The motor of our chemical pump loses an estimated 90 W as heat, and needs a fan on its rear shaft end. Air comes in through a grille behind the fan. It must leave forward, through the ring gap between the motor's 127 mm body and the cover.

Distances are from the shaft's shoulder, positive away from the motor:
- The shaft end is 11.98 mm in diameter with a flat 5 mm from the axis, and runs from 0 to 20 mm. A groove for a 9 mm retaining clip starts at 16 mm.
- Tie bolt heads reach to −2.3 mm.
- Four lugs stand outside a radius of 61.5 mm and reach to +3 mm.
- The cover is 68 mm in inside radius, and its grille lies at 27 mm.

Speed is 2,900 rpm, and the direction may be wrong until the wiring has been checked. The air carries acid fumes. 6,000 a year.

Acid fumes pass over this part, so it is moulded in polypropylene, with 30% glass for stiffness in warm air. Moulding also forms blades, disc and hub in one piece.

Seven straight radial blades work the same in both directions. They reach 112 mm in diameter and 22 mm in height, which leaves at least 5.5 mm to the lugs and 5 mm to the grille. The disc that ties them together is only 56 mm across. The outer half of each blade is therefore open toward the motor, the way the air has to go. Near the hub the blades drop to 10 mm, which opens an inlet behind the grille and leaves room round the clip.

The D-shaped bore is 11.89 mm, a press fit of 0.09 mm on the shaft, and its flat takes the torque. A cone at the front leads the shaft in. The hub is 15.9 mm long, so the groove at 16 mm stays free for the clip.

The model, in build123d:

```python
"""Fan."""

from build123d import *

PLASTIC_FIT = 0.09
SHAFT_END_D = 12
FAN_HUB_L = 16
FAN_D = 112
BLADES = 7
FAN_FLAT = 5
UP = (Align.CENTER, Align.CENTER, Align.MIN)
CUT = Mode.SUBTRACT


def outline(*corners):
    """A face through corners (x, y), or (x, y, fillet radius)."""
    with BuildSketch() as sketch:
        with BuildLine():
            Polyline([c[:2] for c in corners], close=True)
        make_face()
        for x, y, radius in (c for c in corners if len(c) == 3):
            fillet(sketch.vertices().sort_by_distance((x, y, 0))[0], radius)
    return sketch.sketch


def turned(*corners):
    """A body about z, from its half section (r, z)."""
    with BuildPart() as body:
        revolve(Plane.XZ * outline(*corners), Axis.Z)
    return body.part


def d_shape(d, flat, z):
    """A circle with a flat on top, at height z."""
    with BuildSketch(Plane.XY.offset(z)) as sketch:
        Circle(d / 2)
        with Locations((0, flat + d / 2)):
            Rectangle(d, d, mode=CUT)
    return sketch.sketch


with BuildPart() as fan:
    add(turned((0, 0), (28, 0), (28, 2), (9.2, 2.5, 1), (9, FAN_HUB_L - 0.1), (0, FAN_HUB_L - 0.1)))
    with BuildPart():
        with BuildSketch():
            with PolarLocations(8, BLADES):
                Rectangle(FAN_D / 2 - 8, 2.2, align=(Align.MIN, Align.CENTER))
        extrude(amount=FAN_HUB_L + 6, taper=0.6)
        add(turned((0, 10), (9, 10), (30, FAN_HUB_L + 7), (0, FAN_HUB_L + 7)), mode=CUT)
    extrude(d_shape(SHAFT_END_D - 0.02 - PLASTIC_FIT, FAN_FLAT, 0), FAN_HUB_L, mode=CUT)
    Cone(SHAFT_END_D / 2 + 0.6, FAN_FLAT - 0.4, 2, align=UP, mode=CUT)  # lead-in for the shaft

result = fan.part
```
